We need the bottom closure of a motor stack, which also holds the lower bearings of its shaft. Zero is the motor housing's foot; down is negative.

The housing is 135 mm outside, with a 114.97 mm pilot projecting 3 mm. Its four M4 threads are on a 125 mm circle from 0°. Four other M4 screws, 7 mm heads, sit at 45° to them on the same circle. Two M3 screws, 5.5 mm heads, sit at radius 61.7 mm, 14.1° and 30.9°. All six must be reachable with the closure fitted.

Two 25 × 37 × 7 mm bearings have their top at -3.5 mm. Together they come up to 0.5 mm under 14 mm, so the shim underneath is picked by measurement, from 0.5 to 1 mm. A 58 mm retaining ring presses them down with 2 kN through four M3 screws on a 48 mm circle from 0°; they must stand 0.04 mm proud. Below, a seal housing of 60 mm diameter and 40 mm bore mounts at -20 mm, four M3 on 48 mm from 45°. A turning 38 mm nut begins at -23 mm, or at -22.5 mm with the narrowest bearings.

150 a year, indoors.

The shaft must run true to the motor, so the 37 mm bearing seat and the 115 mm bore that fits the housing's pilot are turned in one chucking, from 6061.

The seat's floor is at -18 mm and its rim at -3.54 mm. That depth of 14.46 mm holds a stack that the shim brings to 14.5 mm, so the retainer clamps it by 0.04 mm and then lands on the rim. Putting the shim below keeps the bearings' top, and so the shaft's height, independent of their width.

A 60 mm boss leaves 4.5 mm of metal outside the M3 threads. It ends at -20 mm, with a 39.97 mm pilot 2 mm long for the seal housing. That stops 1 mm above the turning nut, or 0.5 mm with the narrowest bearings.

Outside the boss, a web of about 5.5 mm is enough. Four 4.5 mm holes fix the cap. Four of 7.6 mm and two of 6 mm let the other screws and their key pass through it.

CAD program (FreeCAD, mm):

```python
"""End cap."""

import math
import FreeCAD as App
import Part
from FreeCAD import Vector

PITCH = {2: 0.4, 2.5: 0.45, 3: 0.5, 4: 0.7, 5: 0.8, 6: 1, 8: 1, 10: 1}
CLEARANCE = {2: 2.2, 2.5: 2.9, 3: 3.4, 4: 4.5, 5: 5.5, 6: 6.6}
COUNTERBORE = {2: 4.2, 2.5: 4.8, 3: 6, 4: 7.6, 5: 9, 6: 11}
FIT = 0.03
EDGE = 0.4
LEAD_IN = 0.5
SHIM_T = 0.5
SHIM_NIP = 0.04
INNER_BEARING = (25, 37, 7)
INNER_LANDS = (28.8, 34)
HOUSING_D = 135
HOUSING_CIRCLE = 125
STAGE_ANGLE = -22.5
STAGE_TURN = 45
STATOR_D = 115
HEAD_SCREWS = [(61, -9), (61, 9)]
END_T = 9
END_FLOOR = 3.5
END_BOSS = 60
END_BOSS_H = 20
END_PILOT = (40, 2)
END_CIRCLE = 48
PLUS_Z = Vector(0, 0, 1)
MINUS_Z = Vector(0, 0, -1)


def polar(radius, angle):
    return radius * math.cos(math.radians(angle)), radius * math.sin(math.radians(angle))


def bolt_circle(d, count, start=0):
    return [polar(d / 2, start + 360 * k / count) for k in range(count)]


def seat(point, facing):
    """The place of a hole's mouth or a screw's head; its z points out of the work."""
    return App.Placement(point, App.Rotation(PLUS_Z, facing))


def seats(points, z, facing=PLUS_Z):
    return [seat(Vector(x, y, z), facing) for x, y in points]


def moved(frame, places):
    return [frame * place for place in places]


def half_section(*corners):
    """The section of a turned piece, from corners (diameter, z) or (diameter, z, chamfer)."""
    corner_points = [Vector(c[0] / 2, 0, c[1]) for c in corners]
    points = []
    for k, c in enumerate(corners):
        p = corner_points[k]
        if len(c) == 3:
            for neighbour in (corner_points[k - 1], corner_points[(k + 1) % len(corners)]):
                along = (neighbour - p).normalize()
                points.append(p + along * c[2])
        else:
            points.append(p)
    return Part.Face(Part.makePolygon(points + [points[0]]))


def drilled(part, places, d, depth):
    drill = Part.makeCylinder(d / 2, depth, Vector(0, 0, -depth))
    return part.cut([drill.transformed(place.toMatrix()) for place in places])


def tapped(part, places, size, depth, drill_depth=None):
    part = drilled(part, places, size, depth)
    return drilled(part, places, size - PITCH[size], drill_depth or depth + 2 * PITCH[size])


HOUSING_SCREWS, HOUSING_THREADS = (bolt_circle(HOUSING_CIRCLE, 4, k * STAGE_TURN / 2) for k in (1, 3))

# The shim lies under the pair and is picked to suit it, so the shaft's height owes nothing to the bearings' widths.
floor, seat_z, (pilot_d, pilot_h) = -END_FLOOR - SHIM_NIP, -END_FLOOR - 2 * INNER_BEARING[2] - SHIM_T, END_PILOT
stage = App.Placement(Vector(0, 0, 0), App.Rotation(PLUS_Z, STAGE_ANGLE + STAGE_TURN))

section = half_section((STATOR_D, 0, LEAD_IN), (HOUSING_D, 0, EDGE), (HOUSING_D, -END_T, EDGE), (END_BOSS, -END_T), (END_BOSS, -END_BOSS_H, EDGE),
                       (pilot_d - FIT, -END_BOSS_H), (pilot_d - FIT, -END_BOSS_H - pilot_h, EDGE), (INNER_LANDS[1], -END_BOSS_H - pilot_h, EDGE),
                       (INNER_LANDS[1], seat_z), (INNER_BEARING[1], seat_z), (INNER_BEARING[1], floor, EDGE), (STATOR_D, floor))
cap = section.revolve(Vector(0, 0, 0), PLUS_Z, 360)
cap = drilled(cap, moved(stage, seats(HOUSING_THREADS, 0)), CLEARANCE[4], END_T)
cap = drilled(cap, moved(stage, seats(HOUSING_SCREWS, 0)), COUNTERBORE[4], END_T)  # the four other M4 screws, and the two M3 screws of the next line, go in through the cap
cap = drilled(cap, moved(stage, seats(HEAD_SCREWS, 0)), COUNTERBORE[3], END_T)
cap = tapped(cap, seats(bolt_circle(END_CIRCLE, 4), floor) + seats(bolt_circle(END_CIRCLE, 4, 45), -END_BOSS_H, MINUS_Z), 3, 8)

result = cap
Part.show(result)
```
